The left hip beam of an exoskeleton needs an outer cover over its swivel, springs and thigh joint. Datum: hip flexion axis; x forward, y up, "out" to the wearer's left from the leg's mid-plane, in mm.
- The beam's outer face is 18 out, with M4 threads at (−207, −17) and (−70, −17).
- The thigh's hub cap, radius 27, stands 51 out at the datum. The thigh swings from 13° back to 92° forward below and ahead of it.
- An upright swivel at x = −230 turns ±15° in a fork reaching y = ±35 and 43 out; centring springs lie under the beam ahead of it.
- Two hoses run above the beam, up to 1 out.
- Room: x = −360 to 100, up to y = 70, up to 70 out.
- The wearer's tools and door frames will knock it.
- Five a year.

I print it in PA12 as one arched shell, because behind the hub a single curved skin 2 mm thick is stiff without ribs, and five a year do not justify a mould. It spans about 440 mm and stands 63 mm out at its crown.

The rim starts 2 mm out, so the hoses above the beam pass inside it. The moving parts shape the rest. A rounded opening clears the hub cap, and the lower front is cut away for the swinging thigh. A hollow below the rear leaves way for the fork and springs.

Over the hub a 2 mm skin would be too weak for knocks. The opening runs out through the lower edge, so the front part hangs on a strip of skin about 21 mm wide and the top edge's wall. At 2 mm, a push of 20 N, 40 mm below that edge, would twist them by some 25° (800 N mm over 50 mm, at 600 MPa and 150 mm⁴). Both are therefore thickened inward to some 5 mm from x = −45 to 45, which makes 2300 mm⁴ and keeps the twist under 2°.

Two pillars reach in to the beam's face. Each has a deep well with a 4 mm floor, so short M4 screws hold the cover and their heads lie out of sight.

The shell is longer than our print chamber is high. It is therefore drawn tilted by 49°, as it stands across the chamber from corner to corner.

The model, in FreeCAD:

```python
"""Hip cover left. The origin is on the hip flexion axis. X is forward, Y up and -Z out, all then turned by -49 degrees about Y for the printer."""

import math
import FreeCAD as App
import Part
from FreeCAD import Vector

BEAM_Z = 18
WALL = 2
THIGH_HALF = 50
HIP_COVER = (((-360, -110, 10, 53), (-300, -82, 42, 59), (-230, -58, 64, 62), (-130, -45, 73, 63), (0, -41, 72, 63), (100, -24, 64, 62)), 3, 8,
             ((-348, 3, 10), (-268, 47, 200), (-120, 61, 1400), (91, 53, 10), (75, -13, 10), (20, -28, 100), (-130, -31, 900), (-220, -39, 260), (-308, -74, 10)))
HIP_COVER_SCREWS, HIP_COVER_RIM, HIP_COVER_TILT = [(-207, -17), (-70, -17)], 2, 49
HIP_COVER_STRIP, STRIP_WALL = (-45, 45), 5  # over the hub, where the front part hangs on the skin and the top edge's wall
ALONG_Y = App.Placement(Vector(0, 0, 0), App.Rotation(Vector(1, 1, 1), 240))  # x to Z, y to X, z to Y


def polar(radius, angle, centre=(0, 0)):
    return centre[0] + radius * math.cos(math.radians(angle)), centre[1] + radius * math.sin(math.radians(angle))


def outline(corners):
    """A face through corners (x, y, radius)."""
    points, arcs = [Vector(c[0], c[1], 0) for c in corners], []
    for k, here in enumerate(points):
        radius = corners[k][2]
        if not radius:
            arcs.append((here, None, here))
            continue
        back, on = (points[k - 1] - here).normalize(), (points[(k + 1) % len(points)] - here).normalize()
        half = math.acos(max(-1, min(1, back.dot(on)))) / 2
        run = radius / math.tan(half)
        middle = here + (back + on).normalize() * (radius / math.sin(half) - radius)
        arcs.append((here + back * run, middle, here + on * run))
    return closed(arcs)


def wrap(circles):
    """A face whose edge runs anticlockwise round circles (x, y, radius)."""
    normals = []
    for (x, y, r), (u, v, s) in zip(circles, circles[1:] + circles[:1]):
        normals.append(math.degrees(math.atan2(v - y, u - x) - math.acos((r - s) / math.hypot(u - x, v - y))))
    arcs = []
    for k, (x, y, r) in enumerate(circles):
        sweep = (normals[k] - normals[k - 1]) % 360
        arcs.append([Vector(*polar(r, normals[k - 1] + sweep * part, (x, y)), 0) for part in (0, 0.5, 1)])
    return closed(arcs)


def closed(arcs):
    edges = []
    for (first, middle, last), following in zip(arcs, arcs[1:] + arcs[:1]):
        if middle is not None:
            edges.append(Part.Arc(first, middle, last).toShape())
        if (following[0] - last).Length > 1e-6:
            edges.append(Part.LineSegment(last, following[0]).toShape())
    return Part.Face(Part.Wire(edges))


def pad(face, z0, z1, on=App.Placement()):
    solid = face.translated(Vector(0, 0, z0)).extrude(Vector(0, 0, z1 - z0))
    return solid.transformed(on.toMatrix())


def boss(points, d, z0, z1):
    return [Part.makeCylinder(d / 2, z1 - z0, Vector(x, y, z0)) for x, y in points]


def drill(shape, points, d, z0, z1):
    for hole in boss(points, d, z0, z1):
        shape = shape.cut(hole)
    return shape


def inset(corners, by):
    """The corners with each edge moved inward."""
    points = [Vector(c[0], c[1], 0) for c in corners]
    sense = math.copysign(1, sum(a.cross(b).z for a, b in zip(points, points[1:] + points[:1])))
    ways = [(b - a).normalize() for a, b in zip(points, points[1:] + points[:1])]
    moved = []
    for k, point in enumerate(points):
        turn = ways[k - 1].cross(ways[k]).z * sense
        corner = point + (ways[k] - ways[k - 1]) * (by / turn)
        moved.append((corner.x, corner.y, max(corners[k][2] - math.copysign(1, turn) * by, 1.5)))
    return moved


def wells(shape, points, foot, top, clear=4.5, floor=4):
    """Pillars from the side face down to what carries the cover, each with a well for its screw."""
    for pillar in boss(points, 14, foot, top):
        shape = shape.fuse(pillar)
    shape = shape.removeSplitter()
    shape = drill(shape, points, 9, foot + floor, top + 30)
    return drill(shape, points, clear, foot, top)


def spline(points, first, last):
    """A cubic spline through points at parameters 0, 1, 2..., with its first derivatives at both ends."""
    n = len(points)
    slopes = [first] + [Vector(0, 0, 0)] * (n - 2) + [last]
    for _ in range(40):  # settles on the slopes that make the curvature continuous
        for k in range(1, n - 1):
            slopes[k] = ((points[k + 1] - points[k - 1]) * 3 - slopes[k - 1] - slopes[k + 1]) * 0.25
    poles = [points[0], points[0] + first * (1 / 3)]
    poles += [points[k] * 2 - points[k + 1] + (slopes[k] * 2 + slopes[k + 1]) * (1 / 3) for k in range(1, n - 1)]
    poles += [points[-1] - last * (1 / 3), points[-1]]
    curve = Part.BSplineCurve()
    curve.buildFromPolesMultsKnots(poles, [4] + [1] * (n - 2) + [4], [float(k) for k in range(n)], False, 3)
    return curve.toShape()


def section(x, y0, y1, z1, rim, n):
    """Half a full ellipse across X at x: y0 to y1 wide at the rim, with its crown at z1."""
    y, half, high = (y0 + y1) / 2, (y1 - y0) / 2, z1 - rim
    turns = [k * math.pi / 400 for k in range(401)]
    fine = [Vector(x, y + half * math.copysign(abs(math.cos(t)) ** (2 / n), math.cos(t)), rim + high * (abs(math.sin(t)) ** (2 / n) if 0 < k < 400 else 0)) for k, t in enumerate(turns)]
    run = [0]
    for a, b in zip(fine, fine[1:]):
        run.append(run[-1] + (b - a).Length)
    points = [fine[0]]
    for k in range(1, 12):
        s = run[-1] * k / 12
        i = sum(r <= s for r in run) - 1
        points.append(fine[i] + (fine[i + 1] - fine[i]) * ((s - run[i]) / (run[i + 1] - run[i])))
    points.append(fine[-1])
    first, last = [Vector(0, 0, way * run[-1] / 12) for way in (1, -1)]
    return Part.Wire([spline(points, first, last), Part.LineSegment(fine[-1], fine[0]).toShape()])


def even(rows, count=24):
    """Rows at even steps, on curves that pass through the given ones and never overshoot them."""
    steps = [math.hypot(b[0] - a[0], max(abs(v - u) for u, v in zip(a[1:], b[1:]))) for a, b in zip(rows, rows[1:])]
    rates = [[(v - u) / h for u, v in zip(a, b)] for a, b, h in zip(rows, rows[1:], steps)]
    slopes = [rates[0], *([2 * p * q / (p + q) if p * q > 0 else 0 for p, q in zip(a, b)] for a, b in zip(rates, rates[1:])), rates[-1]]
    out = []
    for i in range(count):
        s, k = i * sum(steps) / (count - 1), 0
        while k < len(steps) - 1 and s > steps[k]:
            s, k = s - steps[k], k + 1
        t, h = s / steps[k], steps[k]
        out.append([(1 + 2 * t) * (1 - t) ** 2 * a + t * (1 - t) ** 2 * h * p + t * t * (3 - 2 * t) * b + t * t * (t - 1) * h * q for a, b, p, q in zip(rows[k], rows[k + 1], slopes[k], slopes[k + 1])])
    return out


def flowing(rows, rim, n, wall=0):
    """A smooth half body through rows (x, y0, y1, crown); with wall, the room inside."""
    rows = even(rows)
    if wall:
        near = [(rows[max(k - 1, 0)], rows[min(k + 1, len(rows) - 1)]) for k in range(len(rows))]
        rows = [[r[0], *(r[i] + way * wall * math.hypot(1, (b[i] - a[i]) / (b[0] - a[0])) for i, way in ((1, 1), (2, -1), (3, -1)))] for r, (a, b) in zip(rows, near)]
        rows[0][0] += wall
        rows[-1][0] -= wall
        rim -= 1
    return Part.makeLoft([section(*row, rim, n) for row in rows], True, False, False, 8)


def sculpted(shape, wall=0, rim=0):
    """A flowing half body, cut to its corners and rounded along the cut; with wall, the room inside."""
    rows, n, edge, corners = shape
    body = flowing(rows, rim, n, wall).common(pad(outline(inset(corners, wall)), rim - 2, 100))
    skin = max((f for f in body.Faces if isinstance(f.Surface, Part.BSplineSurface)), key=lambda f: f.CenterOfMass.z)
    return body.makeFillet(edge - wall, [cut for cut in skin.Edges if cut.CenterOfMass.z > rim + 0.1])


def hip_cover_tilt(shape, s):
    """The cover is longer than the printer's chamber is high, and stands across it from corner to corner."""
    return shape.rotated(Vector(0, 0, 0), Vector(0, 1, 0), s * HIP_COVER_TILT)


def make_hip_cover_right():
    room, (rear, front), more = sculpted(HIP_COVER, WALL, HIP_COVER_RIM), HIP_COVER_STRIP, STRIP_WALL - WALL
    # what the room inside gives up over the hub: it lies so much lower and further in there
    strip = Part.makeBox(front - rear, 80, 80, Vector(rear, 0, 0)).cut(room.translated(Vector(0, -more, -more)))
    inside = room.cut(strip)
    shell = sculpted(HIP_COVER, 0, HIP_COVER_RIM).cut(inside)
    pockets = [
        pad(outline([(-128, -70, 0), (-128, 0, 0), (5, 0, 0), (5, 70, 0), (100, 70, 0), (100, -70, 0)]), 0, 30),
        pad(outline([(-110, -70, 0), (-110, -15, 8), (0, -15, 0), (66, -8, 0), (66, 70, 0), (100, 70, 0), (100, -70, 0)]), 0, THIGH_HALF + 2),  # way for the thigh
        pad(wrap([(0, 0, 35), (4, -50, 40)]), 0, 70),
        pad(outline([(0, -262, 0), (47, -256, 10), (47, -180, 30), (26, -100, 0), (0, -100, 0)]), -70, -26, ALONG_Y),  # fork and centring springs
        pad(outline([(0, -205, 0), (0, -380, 0), (17, -380, 0)]), -100, 70, ALONG_Y),  # clears the fork's arm as the swivel turns
    ]
    for pocket in pockets:
        shell = shell.cut(pocket)
    return wells(shell, HIP_COVER_SCREWS, BEAM_Z, 60)


part = make_hip_cover_right()
other = part.mirror(Vector(0, 0, 0), Vector(0, 0, 1))

result = hip_cover_tilt(other, -1)
Part.show(result)
```
